The helmet-shaped cover of a small quadcopter has a short horn root on each side. This piece continues the left one backward and upward to a point. It should be replaceable if it snaps, and must not turn or drop out in flight.

The root ends in a flat face at y 6 (y toward the tail, x to the left, z from the floor). The face has its corners at (x, z) = (10, 55.1), (13.7, 53.6), (13.5, 51) and (9.9, 50.9). In its middle, at x 11.7, z 52.35, is a socket 2.0 mm wide, 1.6 mm high and 3.0 mm deep, running forward. The cover is black plastic that gives a little. Keep below z 65. Fitted by hand with no glue. 20,000 a year.

A small exposed point should bend before it breaks, so it is PP, injection moulded in black.

The horn starts with the same four corners as the root's face, so the seam runs flush. It tapers over 9.3 mm to a tip about 1.9 mm wide that reaches z 57.4. Straight, ruled sides keep the mould simple.

An oblong tenon, 2.06 x 1.66 mm, goes into the 2.0 x 1.6 mm socket. The 0.06 mm of interference holds it without glue, and its shape stops it from turning, which a single round peg would not. It is 2.4 mm long, and its last 0.5 mm narrows to find the socket. The 0.6 mm left at the socket's end lets the seam close fully, even with a moulding scar on the tenon.

CAD program (build123d, mm):

```python
"""Left horn."""

from functools import cache
from build123d import *

HORN_SEAM = (6, [(10, 55.1), (13.7, 53.6), (13.5, 51), (9.9, 50.9)])
HORN_TIP = (15.3, [(11.6, 57.4), (13.5, 56.6), (13.45, 55.6), (11.55, 55.6)])
TENON, TENON_L, TENON_GRIP = (11.7, 52.35, 2, 1.6), 2.4, 0.06  # a horn's oblong tenon (middle, width, height) clocks it, and wedges in its socket


def across(y, points):
    return Wire.make_polygon([(x, y, z) for x, z in points])


def tenon(*levels):
    """A horn's tenon or socket through levels (depth ahead of the seam, growth all round)."""
    x, z, wide, high = TENON
    corners = lambda grow: [(x + u * (wide / 2 + grow), z + v * (high / 2 + grow)) for u, v in ((-1, -1), (1, -1), (1, 1), (-1, 1))]
    return Solid.make_loft([across(HORN_SEAM[0] - depth, corners(grow)) for depth, grow in levels], ruled=True)


@cache
def make_left_horn():
    grip = TENON_GRIP / 2
    with BuildPart() as horn:
        add(Solid.make_loft([across(*HORN_SEAM), across(*HORN_TIP)], ruled=True))
        add(tenon((0, grip), (TENON_L - 0.5, grip), (TENON_L, -0.2)))
    return horn.part


result = make_left_horn()
```
